Design the test piece for a very weak two-finger gripper that works under culture medium. The fingers can't pinch hard enough to hold anything by friction, so they must be able to lift the piece from beneath some part of it.

From the middle of the piece's bottom edge: the fingers swing in from opposite sides and cross its plane between about 7 and 12 mm up; the higher one ends at the top of that range. Each is 0.8 mm wide, and once closed they lie about 0.7 mm apart. They cross aslant: through a piece 1 mm thick, the two and their gap reach from about 1.4 mm on one side of its middle to 2.3 mm on the other.

Between lifts the piece stands in a straight slot 1.5 mm wide and 3.4 mm deep, whose mouth opens to 2.5 mm. It may come back hanging twisted by 30° about the vertical, and has to find the slot by itself. Its mass should be about 70 mg. One goes with each gripper, 20 a year.

Since the fingers can only hook, the piece is a flat frame with a top bar to hang from. Its window runs from 6.3 to 12.2 mm above the bottom edge, which covers the height where the fingers cross. The two fingers and their gap take up about 3.7 mm; the window is 5.5 mm wide and reaches 2.75 mm to either side of the middle, so the piece may stand about 0.4 mm off centre.

The bars beside and above the window are 1.0 mm wide and the frame is 1.0 mm thick, which stands in the 1.5 mm slot with play. The volume is about 60 mm³, or some 70 mg in resin.

The foot solves the twist. A bottom edge the full 7.5 mm wide would enter the 2.5 mm mouth only up to about 12° of twist. Narrowed to 2.5 mm, it enters at 30° with nearly 0.4 mm to spare, and the widening sides then turn the frame into line as it sinks.

It is printed lying flat.

The model, in build123d:

```python
"""Frame, drawn lying flat: X runs up it from the middle of its bottom edge."""

from build123d import *

FRAME_H, FRAME_W, FRAME_T, FRAME_BAR = 13.2, 7.5, 1.0, 1.0
OPENING_W, OPENING_H = FRAME_W - 2 * FRAME_BAR, 5.9
FOOT_W, FOOT_L = 2.5, 2.5  # the foot narrows, so that the slot takes a frame that hangs twisted and turns it
FROM_X = (Align.MIN, Align.CENTER)

with BuildPart() as frame:
    with BuildSketch():
        Polygon((0, 0), (0, -FOOT_W / 2), (FOOT_L, -FRAME_W / 2), (FRAME_H, -FRAME_W / 2), (FRAME_H, 0), align=None)
        mirror(about=Plane.XZ)
        with Locations((FRAME_H - FRAME_BAR - OPENING_H, 0)):
            Rectangle(OPENING_H, OPENING_W, align=FROM_X, mode=Mode.SUBTRACT)
    extrude(amount=FRAME_T)

result = frame.part
```
